A benchtop centrifuge of 7.7 kg needs a floor that closes its plastic case and carries its drive; 4,000 a year. Datum: rotor axis, lower ends of the case's posts; mm.

- The case's inside at this level is ±136.8 at the sides, y 150.8 at the rear, and an arc of R895 about (0, 733.5) at the front.
- Case posts stand on the floor at (±118, −106) and (±118, 88), for 4.2 screws from below.
- Feet: M4 at (±105, −130) and (±105, 128).
- Drive: about 3 kg on three M6 studs at radius 54, at 30, 150 and 270 degrees. Its soft mounts total 21 N/mm; the floor must be several times stiffer.
- Circuit board on four 4.2 mm spacers at (−123 and −73, −60 and 50). Its trimmers are set from below at (−120, −29), (−105.5, −24) and (−76.5, −34).
- M4 earth point at (−65, 100).
- Cooling air for a 135 W motor enters here.

The floor must be stiff, conduct to earth and take many holes in exact places. Sheet steel does all three, and laser cutting needs no press tool. I use 2 mm DC01 with a zinc finish.

Flat sheet would flex under the drive, so both sides are folded up 18 mm over a length of 280 mm. The blank follows the case with about 0.6 mm of play at the sides and rear.

Holes are 4.5 mm for the case screws, feet and earth, and 6.6 mm for the drive's studs. The spacers' holes are drilled after cutting, since the spacers are pressed in. Three 3 mm holes let a screwdriver reach the trimmers.

Eighteen slots of 4 × 40 mm, in two rows ahead of and behind the motor, let air in. They lie clear of the three drive studs, so the metal that carries the load stays whole.

CAD program (build123d, mm):

```python
"""Base. The rotor's axis is the z axis; z = 0 is the floor's underside, 2 mm below the posts' lower ends. BOTTOM, KINK and SEAM are heights above the bench."""

from math import cos, radians, sin, tan
from build123d import *

HALF_W, REAR, FRONT, BOW_R, CORNER_R = 138, 152, 141.5, 875, 8
BOTTOM = 15
KINK = 110
SEAM = 192
WALL = 3
BODY_DRAFT = 0.6
SLOPE = 13.5
POSTS = [(x, y) for x in (-118, 118) for y in (-106, 88)]
BASE_T = 2
BASE_FLANGE = (18, 280)
MOUNT_R = 54
FEET = [(x, y) for x in (-105, 105) for y in (-130, 128)]
BASE_EARTH = (-65, 100)
BASE_VENTS, BASE_VENT = [(x, y) for x in range(-32, 33, 8) for y in (-125, 115)], (4, 40)
BOARD_AT = (-98, -5)
BOARD_HOLES = (50, 110)
TRIMMERS = {"fast": (-22, -24), "slow": (-7.5, -19), "meter": (21.5, -29)}  # set through holes in board and base
LEAN = tan(radians(BODY_DRAFT))
BASE_TOP = BOTTOM + BASE_T
BASE_X = HALF_W + (SEAM - BASE_TOP) * LEAN - WALL - 0.6


def polar(r, angle):
    return r * cos(radians(angle)), r * sin(radians(angle))


def bow(z):
    """Radius of the body's front at height z."""
    return BOW_R + (SEAM - max(z, KINK)) * LEAN + max(KINK - z, 0) * tan(radians(SLOPE))


MOUNTS = [polar(MOUNT_R, a) for a in (30, 150, 270)]
BOARD_SCREWS = [(BOARD_AT[0] + i * BOARD_HOLES[0] / 2, BOARD_AT[1] + j * BOARD_HOLES[1] / 2) for i in (-1, 1) for j in (-1, 1)]


def outline(*corners):
    """A polygon; a third number rounds its corner."""
    with BuildSketch() as sketch:
        Polygon(*[c[:2] for c in corners], align=None)
        for x, y, *radius in corners:
            if radius:
                fillet(sketch.vertices().sort_by_distance((x, y, 0))[0], radius[0])
    return sketch.sketch


def plan(inset, front=FRONT, radius=BOW_R):
    """The case seen from above."""
    with BuildSketch() as sketch:
        with Locations((0, radius - front)):
            Circle(radius - inset)
        with Locations((0, REAR - inset)):
            Rectangle(2 * (HALF_W - inset), 400, align=(Align.CENTER, Align.MAX), mode=Mode.INTERSECT)
        fillet(sketch.vertices(), max(CORNER_R - inset, 2))
    return sketch.sketch


def base_floor():
    """The base between its two flanges."""
    spread = (SEAM - BASE_TOP) * LEAN
    with BuildSketch() as sketch:
        add(plan(WALL + 0.6 - spread, FRONT + bow(BASE_TOP) - BOW_R - spread, bow(BASE_TOP) - spread))
        Rectangle(2 * (BASE_X - 3 * BASE_T), 400, mode=Mode.INTERSECT)
        trimmers = [Vector(BOARD_AT) + place for place in TRIMMERS.values()]
        for places, d in ((POSTS + FEET + [BASE_EARTH], 4.5), (MOUNTS, 6.6), (BOARD_SCREWS, 4.2), (trimmers, 3)):
            with Locations(places):
                Circle(d / 2, mode=Mode.SUBTRACT)
        with Locations(BASE_VENTS):
            SlotOverall(BASE_VENT[1], BASE_VENT[0], rotation=90, mode=Mode.SUBTRACT)
    return sketch.sketch


x, t = BASE_X, BASE_T
with BuildPart() as base:
    flange = outline((x - 3 * t, 0), (x, 0, 2 * t), (x, BASE_FLANGE[0]), (x - t, BASE_FLANGE[0]), (x - t, t, t), (x - 3 * t, t))
    extrude(Plane.XZ * flange, BASE_FLANGE[1] / 2, both=True)
    mirror(about=Plane.YZ)
    extrude(base_floor(), t)

result = base.part
```
